A servo motor sticks out of a robot's elbow and needs a cap against coolant jets, chips and knocks. The joint must hold IP67 and be opened whenever the motor is changed.

Measured outward from the elbow's flat joint face, on the motor's axis:

- The joint face is 198 mm across outside, with six M5 threads, 11 mm deep, on a 182 mm circle, the first at 30°.
- A 1 mm rubber gasket lies between, drawn down to 0.8 mm.
- The motor ends at 100 mm. With plugs and leads it needs a radius of 76 mm all the way.
- The screws must be reached from the outer end with a straight key.
- 400 a year.

A deep round cap is a simple shape to mould, and at 400 a year a sand-cast A356 cup needs only a pattern. One face is milled for the gasket.

The walls are 5 mm at the rim and at the end. The outside tapers from 99 to 91 mm radius and turns into the end with a 22 mm round, which suits draft and knocks. The cup ends at 118 mm, so 13 mm stays free behind the motor.

The screw circle lies almost under the wall, so six flutes, 15 mm wide, run in from the end and break through the outer skin. A key goes straight in. Bosses inside close the flutes toward the motor.

The screw heads sit 40 mm above the rim. The bosses widen with their draft, so at that height about 2 mm of wall is left beside the flute. Seated at 7 mm it would be only 1.3 mm. M5 x 50 screws then reach 9 mm into the threads.

CAD program (CadQuery, mm):

```python
"""J3 motor cup. The motor's axis is the Y axis, outward is +Y, and the elbow's joint face lies at y = 104."""

import math
import cadquery as cq

STOCK = 2.5  # on the faces of castings that are machined
SQUEEZED = 0.8
CLEARANCE = {3: 3.4, 4: 4.5, 5: 5.5, 6: 6.6, 8: 9, 10: 11, 12: 13.5, 16: 18}


def polar(r, angle):
    return r * math.cos(math.radians(angle)), r * math.sin(math.radians(angle))


def bolt_circle(d, count, first=0):
    return [polar(d / 2, first + 360 * k / count) for k in range(count)]


def turned(profile):
    """A solid of revolution about the Y axis, from points (radius, level)."""
    return cq.Workplane("XY").polyline(profile).close().revolve(360, (0, 0, 0), (0, 1, 0))


def across(level):
    """A workplane across the motor's axis at this level; it faces -Y."""
    return cq.Workplane("XZ", origin=(0, level, 0))


def bosses(d, root, tip, points, draft):
    """Drafted bosses, d across at their tips."""
    height = root - tip
    foot = d / 2 + height * math.tan(math.radians(draft))
    return across(root).pushPoints(points).circle(foot).extrude(height, taper=draft)


DRUM_END = 104
J3_DRUM_R = 100
J3_CUP_SCREWS, J3_CUP_END, J3_CUP_GRIP = bolt_circle(182, 6, 30), 222, 40


def j3_motor_cup_casting():
    low, wall = DRUM_END + SQUEEZED - STOCK, 5
    room = (
        turned([(0, low - 1), (J3_DRUM_R - 1 - wall, low - 1), (90.5, 165), (86, J3_CUP_END - wall), (0, J3_CUP_END - wall)])
        .faces(">Y").edges().fillet(17)
        .cut(bosses(17, J3_CUP_END, low - 2, J3_CUP_SCREWS, draft=1.5))
    )
    return (
        turned([(0, low), (J3_DRUM_R - 1, low), (97, 163), (95.5, 166), (91, J3_CUP_END), (0, J3_CUP_END)])
        .faces(">Y").edges().fillet(22)
        .cut(room)
    )


J3_CUP_FACE = DRUM_END + SQUEEZED
J3_CUP_SEAT = J3_CUP_FACE + J3_CUP_GRIP

# joint face, screw head seats, screw holes
joint_stock = across(J3_CUP_FACE).rect(300, 300).extrude(STOCK + 1)
seats = across(J3_CUP_SEAT).pushPoints(J3_CUP_SCREWS).circle(15 / 2).extrude(-(J3_CUP_END - J3_CUP_SEAT + 10))
holes = across(J3_CUP_SEAT + 0.3).pushPoints(J3_CUP_SCREWS).circle(CLEARANCE[5] / 2).extrude(J3_CUP_GRIP + 1)

cup = j3_motor_cup_casting().cut(joint_stock).cut(seats).cut(holes)

result = cup
```
